A welding positioner stands on a hollow steel base, and this part is one lengthwise half of it: half the top, one side wall, and an edge to which the feet are welded. Measured from the middle of the base, it fits between end plates at ±602 mm that are 580 wide and 126 high with 10 mm corner radii, and it joins the other half over a 60 mm square tube on the centreline. Cross ribs stand at 0 and ±536 mm, and at each a foot tab reaches 50 mm in under the base. Between the ribs at 0 and 536 mm a 10 mm web stands under the top, 215 mm from the centreline, and is welded to it. A column stands on top, on a 3 mm seat that is welded on and faced: M12 screws pass at 206 and 570 mm along, 100 and 258 mm from the centreline, and at 388 along, 258 out, with a 12 mm dowel at 388 along, 190 out. They screw into bars that are welded in below. The column puts about 4 kNm of tipping moment into this half. Indoors, with spatter; 150 a year.

The half base has to spread a 4 kNm moment and offer weld edges to tube, ribs, web and feet. I cut it by laser from 5 mm S235 and fold it twice, so top, wall and lip are one piece with no long corner welds. The inside bend radius is 5 mm, which makes the outside 10 and matches the end plates.

The lip is 60 mm wide: a foot tab covers 50 of it and leaves 10 for the weld. The top stops 2.5 mm short of the centreline, so the two halves leave a 5 mm seam over the tube and both can be welded to it. An open half also lets the threaded bars be welded in before the base is closed.

Six 13.5 mm holes pass the screws and the dowel. The dowel's hole is clear too, because the bar below locates it, not folded sheet.

The part in build123d (millimetres):

```python
"""Base shell near.

The origin is on the underside, below the middle of the base. x runs along it, with the column toward +x; z is up, and this half lies toward -y.
"""

from build123d import *

CLEAR = {4: 4.5, 5: 5.5, 6: 6.6, 8: 9, 10: 11, 12: 13.5}  # ISO 273, medium
BASE_L, BASE_W, BASE_H = 1220, 580, 126
BASE_X = -268
BASE_T, BASE_BEND, BASE_SEAM, BASE_END_T = 5, 5, 5, 8
BASE_LIP = 60  # turned in along the underside
FOOT_DOWEL_Y = 190
SHELL_L = BASE_L - 2 * BASE_END_T
SOLE_X = 120
SOLE_PITCH, SOLE_SCREW_Y = 182, (100, 258)


def both_sides(points):
    return [(x, side * y) for side in (-1, 1) for x, y in points]


def drill(points, diameter, start, depth):
    """Round holes from the level start, depth down; a negative depth goes up."""
    with Locations(*[(x, y, start - depth / 2) for x, y in points]):
        Cylinder(diameter / 2, abs(depth), mode=Mode.SUBTRACT)


def outline(points, plane=Plane.XY):
    """A polygon; a corner's third number is its radius."""
    with BuildSketch(plane) as shape:
        Polygon(*[p[:2] for p in points], align=None)
        for x, y, radius in (p for p in points if len(p) == 3):
            fillet(shape.vertices().sort_by_distance((x, y, 0))[0], radius)
    return shape.sketch


def strip(points, thickness, radius, plane):
    """The section of a bent sheet that lies to the left of the line through points."""
    ways = [(Vector(b) - Vector(a)).normalized() for a, b in zip(points, points[1:])]
    near, far = [], []
    for point, before, after in zip(points, [ways[0], *ways], [*ways, ways[-1]]):
        mean, turn = before + after, before.cross(after).Z
        across = Vector(point) + Vector(-mean.Y, mean.X) * (thickness / (1 + before.dot(after)))
        radii = [(radius + thickness,), (radius,)][:: 1 if turn > 0 else -1] if abs(turn) > 1e-9 else [(), ()]
        near.append((*point, *radii[0]))
        far.append((across.X, across.Y, *radii[1]))
    return outline(near + far[::-1], plane)


SOLE_HOLES = both_sides([(x, y) for x in (-SOLE_PITCH, 0, SOLE_PITCH) for y in SOLE_SCREW_Y if x or y == SOLE_SCREW_Y[1]])
COLUMN_SEAT_HOLES = [*[(x, y) for x, y in SOLE_HOLES if y > 0], (0, FOOT_DOWEL_Y)]
SHELL_HOLES = [(SOLE_X - BASE_X + x, y) for x, y in COLUMN_SEAT_HOLES]
side = -1

edge = BASE_W / 2
with BuildPart() as shell:
    section = strip([(edge - BASE_LIP, 0), (edge, 0), (edge, BASE_H), (BASE_SEAM / 2, BASE_H)], BASE_T, BASE_BEND, Plane.YZ)
    extrude(section, amount=SHELL_L / 2, both=True)
    drill(SHELL_HOLES, CLEAR[12], BASE_H, BASE_T)
    if side < 0:
        mirror(about=Plane.XZ, mode=Mode.REPLACE)

result = shell.part
```
